A shoulder drive moves a robot's forearm through a push-pull link, and this part joins drive and link. Use the shoulder axis as datum, x outward, y toward the link; mm.

The drive bolts on at x 160: spigot 280 x 10, 16 M12 on 302 from 11.25°. The part closes the drive's grease room: an O-ring on the spigot seals in the pilot, and an M10 taper plug on the axis shuts the grease outlet. At y 380 the link's eye, 52 wide and 46 in radius, is centred on x 95. Its pin is 40 in diameter outboard and 30 inboard, and one M12 screw draws it tight through a collar on the eye's inner side.

The drive peaks at 10.5 kN m. The link may stand 58° off square, so it pulls with up to 10.5 / (0.38 x cos 58°) = 52 kN.

Travel ends 103° above and 11° below level. There a fixed nose, 30 high at x 138, y -193, z -22 with the part level, is met by two crush cups, one for each end, 26 in diameter and 48 long with their buffers, on M6 screws, at 58 kN each. Yearly need: 400.

The link's plane lies 65 mm inboard of the drive's face, so a flat lever would be twisted by every pull. I set the 38 mm web inward, from x 103 to 141, and let it run into the fork with a 70 mm radius. At the peak the link pulls across the crank with 10.5 / 0.38 = 27.6 kN. Halfway out, at y 180, the web is about 187 mm high and sees 25 MPa in bending. With the link 58° off square, 52 x sin 58° = 44 kN also pulls along the crank, 27 mm inboard of the web's middle. That adds 6 MPa of tension and 44000 x 27 / (187 x 38² / 6) = 26 MPa of sideways bending, so the web sees about 57 MPa in all, still far below the iron's yield.

The fork holds the pin on both sides of the eye. Pilot, pin bores and main threads all open outward, so they are machined from one side. The inner ear has a 37 mm boss, small enough to be faced through the 40 mm outer bore, and the collar seats on it.

Two lugs on the hub's rim carry the crush cups, one on top, 65° from the lever, and one low on the far side. They run out along the rim to spread the 58 kN. The lower one is the weaker: 42 mm from the cup's middle its root is 39 mm deep and 35 mm wide, and sees 58000 x 42 / (35 x 39² / 6) = 275 MPa. EN-GJS-400-15 yields at 250 MPa, so the iron must be EN-GJS-500-7, which bears 300 at this thickness.

Ductile iron of that grade takes the blows, and sand casting with a core in the fork gives the shape.

The part in CadQuery (millimetres):

```python
"""Crank."""

import math
import cadquery as cq


def polar(r, angle):
    return r * math.cos(math.radians(angle)), r * math.sin(math.radians(angle))


def ring(d, count, start=0):
    """Places evenly round a circle."""
    return [polar(d / 2, start + 360 * k / count) for k in range(count)]


def corners(w, h, x=0, y=0):
    return [(x + i * w / 2, y + j * h / 2) for i, j in ((-1, -1), (1, -1), (1, 1), (-1, 1))]


def moved(plane, x=0, y=0, z=0):
    return cq.Plane(plane.toWorldCoords((x, y, z)), plane.xDir, plane.zDir)


class Seat:
    """A machined round recess with a flat floor, and a lead-in at its mouth."""

    def __init__(self, at, d, depth, lead=0):
        self.at, self.d, self.depth, self.lead = at, d, depth, lead
        self.spots = [(0, 0)]


class Holes:
    """Drilled holes: "blind", "tap" (blind) or "tap through"."""

    def __init__(self, at, spots, d, depth, kind):
        self.at, self.spots, self.d, self.depth, self.kind = at, spots, d, depth, kind


class Rings:
    """A bearing or a seal."""

    def __init__(self, bore, d, width):
        self.bore, self.d, self.width = bore, d, width


class Stop:
    """Where the crank meets the fixed nose: x, y from the shoulder axis, from above (1) or below (-1), and the crank's angle then."""

    def __init__(self, x, y, side, angle):
        self.x, self.y, self.side, self.angle = x, y, side, angle


SHOULDER_UP = 720
CRANK_LEN = 380
J3_UP = 10
J3_DOWN = 102
OVERRUN = 1
DRAFT = 1.5
PITCH = {3: 0.5, 4: 0.7, 5: 0.8, 6: 1, 8: 1.25, 10: 1.5, 12: 1.75, 16: 1.5, 20: 2.5}  # M16 is a fine thread
MARK_D, MARK_DEEP = 4, 2  # zero marks: a dimple on each side of a joint; they line up at the axis' zero
LINK_BEARING = Rings(30, 55, 17)
LINK_SEAL = Rings(40, 55, 7)
BLOCK_X, BLOCK_Z, BLOCK_NOSE_HALF = 202, 698, 15
CUP_D = 26
CUP_LEN = 43
CUP_BUFFER_T = 5
NOSE_X = BLOCK_X - 64
CRANK_STOPS = [Stop(NOSE_X, -193, 1, J3_DOWN + OVERRUN), Stop(NOSE_X, -193, -1, -J3_UP - OVERRUN)]
HUB_FACE = 160
REDUCER_SPIGOT_D = 280
HUB_BOLTS = ring(302, 16, 11.25)
LINK_X = 95
FORK_GAP = 28
FORK_OUT = 48
FORK_IN = 63
FORK_R = 50


def turned(profile, at):
    """Revolves (radius, height) corners about the plane's axis; a third number rounds that corner."""
    upright = cq.Plane(at.origin, at.xDir, at.yDir * -1)
    wire = outline(profile).moved(upright.location)
    return cq.Workplane(upright).add(wire).toPending().revolve(360, (0, 0), (0, 1))


def outline(points):
    """A wire through corners; a third number rounds that corner."""
    face = cq.Face.makeFromWires(cq.Wire.makePolygon([cq.Vector(*p[:2]) for p in points], close=True))
    for p in points:
        if len(p) > 2:
            spot = cq.Vector(*p[:2])
            corner = min(face.Vertices(), key=lambda v: (v.Center() - spot).Length)
            face = face.fillet2D(p[2], [corner])
    return face.outerWire()


def prism(points, at, height, taper=0):
    """Extrudes an outline along the plane's axis; with a taper it narrows on the way."""
    base = outline(points)
    if not taper:
        return cq.Workplane(at).add(base.moved(at.location)).toPending().extrude(height)
    end = base.offset2D(-abs(height) * math.tan(math.radians(taper)), "intersection")[0]
    solid = cq.Solid.makeLoft([base, end.moved(cq.Location((0, 0, height)))])
    return cq.Workplane(obj=solid.moved(at.location))


def block(at, w, h, height, r):
    """A rectangle with rounded corners, extruded from the plane."""
    return prism([(*p, r) for p in corners(w, h)], at, height)


def drill_point(d):
    return d / 2 / math.tan(math.radians(59))


def cut_profile(cut):
    """What a machined feature takes away, as (radius, height) corners."""
    r = cut.d / 2
    if isinstance(cut, Seat):
        return [(0, 0), (r + cut.lead, 0), *([(r, -cut.lead)] if cut.lead else []), (r, -cut.depth), (0, -cut.depth)]
    if cut.kind == "blind":
        return [(0, 0), (r, 0), (r, -cut.depth), (0, -cut.depth - drill_point(cut.d))]
    if cut.kind == "tap":
        core, deep = r - PITCH[cut.d] / 2, cut.depth + 3 * PITCH[cut.d]
        return [(0, 0), (r, 0), (r, -cut.depth), (core, -cut.depth), (core, -deep), (0, -deep - drill_point(2 * core))]
    return [(0, 0), (r, 0), (r, -cut.depth), (0, -cut.depth)]


def machine(body, *cuts):
    """Takes seats and holes out of a piece."""
    for cut in cuts:
        profile = cut_profile(cut)
        tools = [turned(profile, moved(cut.at, *p)).val() for p in cut.spots]
        body = body.cut(cq.Workplane(obj=cq.Compound.makeCompound(tools)))
    return body


def hub_cuts(face):
    """Where a shoulder reducer's case bolts on: the pilot, whose wall the O-ring seals on, and the threads."""
    return [Seat(face, REDUCER_SPIGOT_D, 12, 1), Holes(face, HUB_BOLTS, 12, 28, "tap")]


def hub_dish(face):
    return turned([(0, 0), (REDUCER_SPIGOT_D / 2 - 3, 0), (REDUCER_SPIGOT_D / 2 - 3.5, -9), (REDUCER_SPIGOT_D / 2 - 8, -9.5), (REDUCER_SPIGOT_D / 2 - 9, -17, 3), (0, -24)], face)


def stop_plane(stop, x):
    """The plane across the crank in which a stop's lug is drawn, as it stands when its buffer meets the nose."""
    return cq.Plane((x, 0, 0), (0, *polar(1, -stop.angle)), (1, 0, 0))


def lug_face(stop):
    """The height of the cup's seat in that plane."""
    return BLOCK_Z - SHOULDER_UP + stop.side * (BLOCK_NOSE_HALF + CUP_BUFFER_T + CUP_LEN)


def cup_thread(stop):
    at = stop_plane(stop, stop.x)
    return Holes(cq.Plane(moved(at, stop.y, lug_face(stop)).origin, at.zDir, at.yDir * -stop.side), [(0, 0)], 6, 12, "tap")


FORK = cq.Plane.named("YZ", (LINK_X + FORK_OUT, CRANK_LEN, 0))
FORK_FLOOR = FORK_OUT + FORK_GAP
FORK_RELIEF, FORK_BOSS_D, FORK_BOSS_H = 2, 37, 5  # the raw cheek stands back from the faced seat
FORK_CUTS = [
    Seat(FORK, LINK_SEAL.bore, FORK_FLOOR, 1),
    Seat(moved(FORK, z=-FORK_FLOOR), LINK_BEARING.bore, 13),
    Holes(moved(FORK, z=-FORK_FLOOR - 13), [(0, 0)], 12, 22, "tap through"),
]


def link_fork():
    """The two ears that hold the link's eye."""
    middle = moved(FORK, z=-10)
    ear = [(-115, -FORK_R, 18), (FORK_R, -FORK_R, 46), (FORK_R, FORK_R, 46), (-115, FORK_R, 18)]
    return prism(ear, middle, 10, 20).union(prism(ear, middle, 10 - FORK_OUT - FORK_IN, DRAFT))


def fork_core():
    """The gap between the ears. It leaves a boss on the inner one, which is faced through the outer bore as the seat of the link's collar."""
    cheek = moved(FORK, z=-FORK_FLOOR - FORK_RELIEF)
    boss = turned([(0, 0), (FORK_BOSS_D / 2 + 1, 0), (FORK_BOSS_D / 2, FORK_BOSS_H), (0, FORK_BOSS_H)], cheek)
    return block(moved(cheek, 5), 180, 190, 2 * FORK_GAP + FORK_RELIEF, 10).cut(boss)


CRANK_HUB, CRANK_OUTLET = cq.Plane.named("YZ", (HUB_FACE, 0, 0)), cq.Plane.named("ZY", (HUB_FACE - 42, 0, 0))
CRANK_PARTING = FORK.origin.x - 10
CRANK_WEB_OUT, CRANK_WEB_IN, CRANK_BLEND_R = 8, 30, 70  # the web, either side of the parting; it reaches in toward the link's plane and blends into the fork
LUG_SPREAD, LUG_STOCK, LUG_RUNOUT = 42, 2, 6  # the stop lugs run out along the hub over this angle; their seats are milled
CRANK_CUTS = [
    *hub_cuts(CRANK_HUB),
    *FORK_CUTS,
    *map(cup_thread, CRANK_STOPS),
    Holes(CRANK_OUTLET, [(0, 0)], 10, 19, "tap through"),
    Holes(cq.Plane.named("XY", (HUB_FACE - 8, 0, 171.5)), [(0, 0)], MARK_D, MARK_DEEP, "blind"),
]


def crank_skin():
    skin = turned([(0, 0), (171, 0), (172, CRANK_PARTING - HUB_FACE), (171, -46, 8), (125, -46, 10), (112, -40, 10), (0, -42)], CRANK_HUB)
    middle, inside, end = cq.Plane.named("YZ", (CRANK_PARTING, 0, 0)), CRANK_PARTING - CRANK_WEB_IN, CRANK_LEN - 95
    web = [(60, -150, 10), (end, -44), (end, 44), (60, 150, 10), (150, 50, 40), (150, -50, 40)]
    skin = skin.union(prism(web, middle, CRANK_WEB_OUT, 5))
    blend = prism([(0, 0), (inside, 0), (inside, end - 1, CRANK_BLEND_R), (0, end - 1)], cq.Plane.named("XY", (0, 0, -160)), 320)
    inner_side = prism(web, middle, -CRANK_WEB_IN - CRANK_BLEND_R / 2, 5).cut(blend)
    skin = skin.union(inner_side).union(link_fork())
    for stop in CRANK_STOPS:
        seat, tip = lug_face(stop), stop.y - CUP_D / 2 - 3
        raw, heel = seat - stop.side * LUG_STOCK, math.degrees(math.atan2(seat, stop.y)) - stop.side * LUG_SPREAD
        lug = [(-130, raw), (tip, raw, 3), (tip + 10, seat + stop.side * 24, 12), polar(160, heel)]
        for height in (20, -15):
            skin = skin.union(prism(lug, stop_plane(stop, CRANK_PARTING), height, 3))
    return skin.cut(hub_dish(CRANK_HUB))


crank = crank_skin().cut(fork_core())
for stop in CRANK_STOPS:
    crank = crank.cut(block(moved(stop_plane(stop, HUB_FACE), stop.y - 5, lug_face(stop) - stop.side * 7), 50, 14, -43, LUG_RUNOUT))

result = machine(crank, *CRANK_CUTS)
```
